Twelve times a year we need the lever that swings the thumb in a powered hand orthosis. It has three parallel 3 mm pivots. Put the origin at D and x toward C: D (0, 0), C (29.4, 0), J (−11.1, −3.5).

J is the fixed pivot, in a nose 9.5 mm wide. At D the thumb's shell hangs on a strut 9.5 mm wide. The strut has an arm 6.4 mm deep that comes within 52 degrees of the line DC. Pins at J and D take 15 mm between head and clip. At C, a drag link's fork has 4.5 mm between its cheeks, and another fork sits outside that one; your lever goes in the middle.

With the servo stalled, D and J are pulled apart with about 50 N, and C gets about 2 N square to DC. Indoor use.

The lever has to be wide at one end and narrow at the other. At J and D two cheeks, 2.5 mm thick and 10 mm apart inside, straddle the nose and the strut with 0.25 mm on each side. Toward C they close into a shank of 5 by 4 mm that ends in a 4 mm eye between the drag link's cheeks.

The strut's arm reaches about 6 mm into the fork at its closest. The slot is 12.5 mm deep, so it clears.

The large force runs almost along the heel from D to J. Beside a bore the cheeks have (6.4 − 3.1) × 2.5 × 2 = 16.5 mm², so 50 N gives 3 MPa. The shank bends with 2 N × 29 mm, which is about 4 MPa.

Those stresses suit printed PLA as long as the layers run along the cheeks, so it is printed solid on its edge. The bores are drilled in line to 3.1 mm.

The part in build123d (millimetres):

```python
"""Thumb lever."""

import math
from functools import cache
from build123d import *

BORE_D = 3.1
EYE_D = 6.4
BORE_LEAD = 0.3
TONGUE = 2  # half the thickness of a link in the middle layer
WIDE = (5, 7.5)  # inner and outer face of a cheek outside a narrow fork, from the middle plane
BAR_W, BAR_R, FORK_R = 5, 1.7, 1.5
EDGE, LEAD_IN = 0.7, 0.4  # chamfers on cheeks and on eyes
FINGER = {
    "O": (0, 0), "C": (27.5, -44.5), "D": (14.5, -21.5),
    "A": (-12, -21), "P": (-27, -37.5), "B": (-4, -69.5),
    "J": (13, -11.5),
    "K": (5, -14), "L": (0, -28.5), "E": (47.5, -33), "F": (34, -12), "G": (54.5, -9), "H": (45, -3),
    "I": (82, 25), "PIP": (40, 12.5), "DIP": (65.5, 31), "T": (75.5, 42),
}
LITTLE = {**FINGER, "E": (45, -31.5), "F": (30.5, -11.5), "G": (47.5, -9.5), "H": (37.5, -4.5), "I": (66, 17.5), "PIP": (33, 10.5), "DIP": (50, 23), "T": (59.5, 33.5)}
THUMB = {
    "O": (45, 22), "A": (13.5, 12.5), "B": (-12.5, -20), "C": (21.5, -28.5), "D": (41.5, -7),
    "P": (8.5, 2.5),
    "J": (46.5, 3.5),  # the lever's fixed pivot
    "K": (38.5, 6), "L": (28, -4), "E": (47, -24.5), "F": (62, -2.5), "I": (89.5, -4), "PIP": (77, 12), "T": (97, 12),
}
PIVOTS = {"finger": FINGER, "little": LITTLE, "thumb": THUMB}


def heading(v):
    return math.degrees(math.atan2(v.Y, v.X))


def along(a, b):
    """The frame of a link: origin at a, x toward b."""
    return Location(Vector(a), (0, 0, heading(Vector(b) - Vector(a))))


def local(pins, a, b, name):
    """Where a pivot lies in the frame of the link from a to b."""
    return (Vector(pins[name]) - Vector(pins[a])).rotate(Axis.Z, -heading(Vector(pins[b]) - Vector(pins[a])))


def span(pins, a, b):
    return math.dist(pins[a], pins[b])


def bores(points, d=BORE_D):
    """Holes along z, right through."""
    with Locations(*points):
        Cylinder(d / 2, 40, mode=Mode.SUBTRACT)


def lead_ins(builder, d=BORE_D):
    """A chamfer at every mouth of the pivot bores."""
    chamfer(builder.edges().filter_by(GeomType.CIRCLE).filter_by(lambda e: e.is_closed and abs(2 * e.radius - d) < 0.01), BORE_LEAD)


def layer(sketch, low, high, edge=0.0):
    """A sketch raised between two heights, with chamfered edges."""
    with BuildPart() as plate:
        extrude(Pos(0, 0, low) * sketch, amount=high - low, dir=(0, 0, 1))
        if edge:
            levels = plate.edges().group_by(Axis.Z)
            chamfer(levels[0] + levels[-1], edge)
    return plate.part


def cheeks(sketch, faces, edge=0.0):
    """The same outline on both sides of the middle layer."""
    plate = layer(sketch, *faces, edge)
    return [plate, plate.moved(Pos(0, 0, -sum(faces)))]


def disc(at, d):
    with BuildSketch() as outline:
        with Locations(Vector(at)):
            Circle(d / 2)
    return outline.sketch


def strip(a, b, width):
    a, b = Vector(a), Vector(b)
    with BuildSketch() as outline:
        with Locations(along((a + b) / 2, b)):
            SlotCenterToCenter((b - a).length, width)
    return outline.sketch


def eye(at=(0, 0)):
    return layer(disc(at, EYE_D), -TONGUE, TONGUE, LEAD_IN)


def bar(a, b, width=BAR_W):
    """A link's shank, nearly round, from a to b."""
    with BuildPart() as shank:
        with BuildSketch(Plane.YZ.offset(a[0])):
            with Locations(a[1:]):
                RectangleRounded(width, 2 * TONGUE, BAR_R)
        extrude(amount=math.dist(a, b), dir=Vector(b) - Vector(a))
    return shank.part


@cache
def fork(faces, depth, shoulder):
    """Two rounded cheeks round a pin at the origin; their stem lies toward -x."""
    inner, outer = faces
    with BuildPart() as part:
        for x, width, half in ((-depth - shoulder, BAR_W - 0.6, TONGUE - 0.3), (-depth - 1, BAR_W + 0.2, outer), (0, BAR_W + 0.2, outer)):
            with BuildSketch(Plane.YZ.offset(x)):
                RectangleRounded(width, 2 * half, FORK_R)
        loft(ruled=True)
        with BuildSketch(Plane.XZ):
            RectangleRounded(2 * depth, 2 * inner, 1)
        extrude(amount=EYE_D, both=True, mode=Mode.SUBTRACT)
        add(cheeks(disc((0, 0), EYE_D), faces, LEAD_IN))
    return part.part


def fork_at(x, facing, faces, depth, shoulder):
    return fork(faces, depth, shoulder).moved(Pos(x, 0, 0) * Rot(0, 0, 0 if facing > 0 else 180))


kind = "thumb"

pins = PIVOTS[kind]
length, heel = span(pins, "D", "C"), local(pins, "D", "C", "J")
with BuildPart() as link:
    add(fork_at(0, -1, WIDE, 12.5, 5.5))
    add(cheeks(strip((0, 0), heel, BAR_W), WIDE, EDGE))
    add(cheeks(disc(heel, EYE_D), WIDE, LEAD_IN))
    add(bar((14, 0, 0), (length, 0, 0)))
    add(eye((length, 0)))
    bores([heel, (0, 0), (length, 0)])
    lead_ins(link)

result = link.part
```
